Fog leaves a robot's liquid cabinet through a 50 mm PVC elbow that lies mostly inside the column behind. A part is needed to hold this elbow to the column's front sheet.

Datum: the elbow's axis where it crosses the sheet's front face.
- The elbow's straight spigot is 50 mm outside. It runs forward through the sheet, and is straight until 17 mm behind the face.
- The elbow's upright socket is 58 mm outside. It starts 26.5 above the axis, and its front comes to 14 mm behind the face.
- The sheet has a window 68 wide round the axis, reaching 34 below and 60 above it.
- M3 nuts are fixed in the sheet at 42 to each side, 18 above and below the axis.
- The cabinet's back stands 3 mm ahead of the sheet.
- The vertical fog pipe, 43 mm behind the face, is pushed down into the elbow with about 50 N.
- Wet disinfectant fog inside.
- Yearly need: 300.

Only 3 mm is free in front of the sheet, so the flange is 2.8 thick and its screws are countersunk flush. A joint that short would hold the elbow poorly. I add a hub, 60 mm across, that goes 14 mm back through the window and stops 3 mm before the elbow's bend. There its top just meets the elbow's socket, so it can't be longer; the socket is its stop when it is cemented on. Together they give almost 17 mm of cemented length.

PVC is the natural choice, as solvent cement then joins it to the PVC elbow. The bore is 50.1, for a thin film of cement. It is turned from hollow rod, then drilled and countersunk.

The flange is 104 mm across, which leaves about 3 mm of rim outside the screw heads. Pushing the pipe in makes 50 N × 43 mm = 2.2 N m. Over the 36 mm between the screw rows that is 60 N, or 30 N a screw.

The part in build123d (millimetres):

```python
"""Duct flange. Cemented on the elbow's spigot, and holds it to the column's front, which is z = 0.

z points back into the column, x to the side and y up; so DOWN is forward here, and ASTERN is sideways.
"""

import math
from build123d import *

CLEAR = {3: 3.4, 4: 4.5, 6: 6.6}
SINK_D = 6.8  # countersink for ISO 10642 M3
PIPE_D = 50
DUCT_FLANGE, DUCT_HUB, DUCT_HOLES = (104, 2.8), (60, 14), (84, 36)
DOWN = (0, 0, -1)
ASTERN = (1, 0, 0)


def outline(points, radii=0):
    """A polygon whose corners are rounded by radii (one for all, or one each)."""
    corners = [Vector(p) for p in points]
    radii = radii if isinstance(radii, (list, tuple)) else [radii] * len(corners)
    runs = []
    for before, corner, after, r in zip(corners[-1:] + corners, corners, corners[1:] + corners[:1], radii):
        a, b = (before - corner).normalized(), (after - corner).normalized()
        half = math.radians(a.get_angle(b)) / 2
        back = r / math.tan(half)
        runs.append((corner + a * back, corner + (a + b).normalized() * (r / math.sin(half) - r), corner + b * back, r))
    edges = []
    for (start, middle, end, r), following in zip(runs, runs[1:] + runs[:1]):
        if r:
            edges.append(Edge.make_three_point_arc(start, middle, end))
        if (following[0] - end).length > 1e-6:
            edges.append(Edge.make_line(end, following[0]))
    face = Face(Wire(edges))
    return face if face.normal_at().Z > 0 else -face


def grid(pitch, at=(0, 0)):
    return [(at[0] + i * pitch[0] / 2, at[1] + j * pitch[1] / 2) for i in (-1, 1) for j in (-1, 1)]


def sunk(plane, points):
    """Holes for M3 countersunk screws."""
    with Locations(plane), Locations(*points):
        CounterSinkHole(CLEAR[3] / 2, SINK_D / 2, 5, 90)


def section(points, radii=0):
    """Half the section of a turned piece, as (diameter, z)."""
    return Plane.XZ * outline([(d / 2, z) for d, z in points], radii)


def duct_flange_body():
    (flange, thick), (hub, long) = DUCT_FLANGE, DUCT_HUB
    with BuildPart() as body:
        revolve(section([(PIPE_D + 0.1, -thick), (flange, -thick), (flange, 0), (hub, 0), (hub, long - 0.5), (hub - 1, long), (PIPE_D + 1.1, long), (PIPE_D + 0.1, long - 0.5)]), Axis.Z)
    return body.part


with BuildPart() as flange:
    add(duct_flange_body())
    sunk(Plane((0, 0, -DUCT_FLANGE[1]), x_dir=ASTERN, z_dir=DOWN), grid(DUCT_HOLES))

result = flange.part
```
